Job: seal the lid of a vacuum cleaner's dust bin, so that air enters only through the nozzle.

- The bin's mouth is a rounded rectangle, 206.8 × 161 mm outside, with 14 mm corner radii.
- Only a narrow land on the wall's top faces the lid closely. It starts 0.3 mm inside that outline and is 2 mm wide. With the lid latched, the gap there is 1.0 mm.
- Outside the land, the rim lies 0.7 mm lower.
- The lid's flat underside extends 4 mm beyond the outline. Its ribs start 2.7 mm inside it, or 2.1 mm at their rounded roots.
- Two plastic latches hold the lid; the seal should load them with less than 20 N in all.
- Vacuum up to 12 kPa, which pulls the lid down. Fine dust; opened daily.
- It must stay with the lid when the bin is emptied.
- One for each robot, 2,000 a year.

Light latches call for a soft seal. I choose self-adhesive closed-cell foam that presses with about 10 kPa at 30 % squeeze, cut with a steel rule die. Open cells would let air and fine dust through. A moulded rubber ring would need its own mould and press harder.

The ring is 1.5 mm thick, so the 1.0 mm gap squeezes it by a third. The lower part of the rim is 1.7 mm from the lid and does not touch it.

The ring runs from 2 mm inside the bin's outline to 2.7 mm outside it. That makes it 4.7 mm wide, enough to handle and to stick to the lid. It just clears the ribs' rounded roots, by 0.1 mm, and stays 1.3 mm inside the lid's edge.

Only about 1.7 mm of that width bears on the land. Over some 700 mm of length this gives 700 × 1.7 × 0.010 = 12 N, within the 20 N allowed. If the full width were pressed, the force would be about 33 N.

The part in build123d (millimetres):

```python
"""Bin gasket."""

from build123d import *

DRAFT = 1  # degrees
BAY = (-104, 104, -76, 88)
BAY_R = 14
SEAL_GAP = 2.9  # room behind the bin in the bay that holds it; this gasket's own gap is 1.0
BIN_RIM = 4
BIN = (BAY[0] + 0.6, BAY[1] - 0.6, BAY[2] + 0.1, BAY[3] - SEAL_GAP)  # the bin's outline, 206.8 x 161
GASKET_EDGES = (BIN_RIM - 1.3, -2)
GASKET_T = 1.5
CUT = Mode.SUBTRACT


def prism(sketch, z0, z1, angle=DRAFT):
    """The sketch, true to size at z0, drawn out to z1 and narrowing by the draft angle."""
    with BuildPart() as part:
        extrude(Pos(0, 0, z0) * sketch, z1 - z0, dir=(0, 0, 1))
        if angle:
            neutral = Plane((0, 0, z0), z_dir=(0, 0, z1 - z0))
            draft(part.faces().filter_by(lambda f: abs(f.normal_at().Z) < 0.01), neutral, angle)
    return part.part


def block(x0, x1, y0, y1, z0, z1, r=0, angle=DRAFT):
    with BuildSketch() as outline, Locations(((x0 + x1) / 2, (y0 + y1) / 2)):
        RectangleRounded(abs(x1 - x0), abs(y1 - y0), r) if r else Rectangle(abs(x1 - x0), abs(y1 - y0))
    return prism(outline.sketch, z0, z1, angle)


def grown(box, by):
    return box[0] - by, box[1] + by, box[2] - by, box[3] + by


with BuildPart() as gasket:
    for by, mode in zip(GASKET_EDGES, (Mode.ADD, CUT)):
        add(block(*grown(BIN, by), 0, GASKET_T, BAY_R + by, 0), mode=mode)

result = gasket.part
```
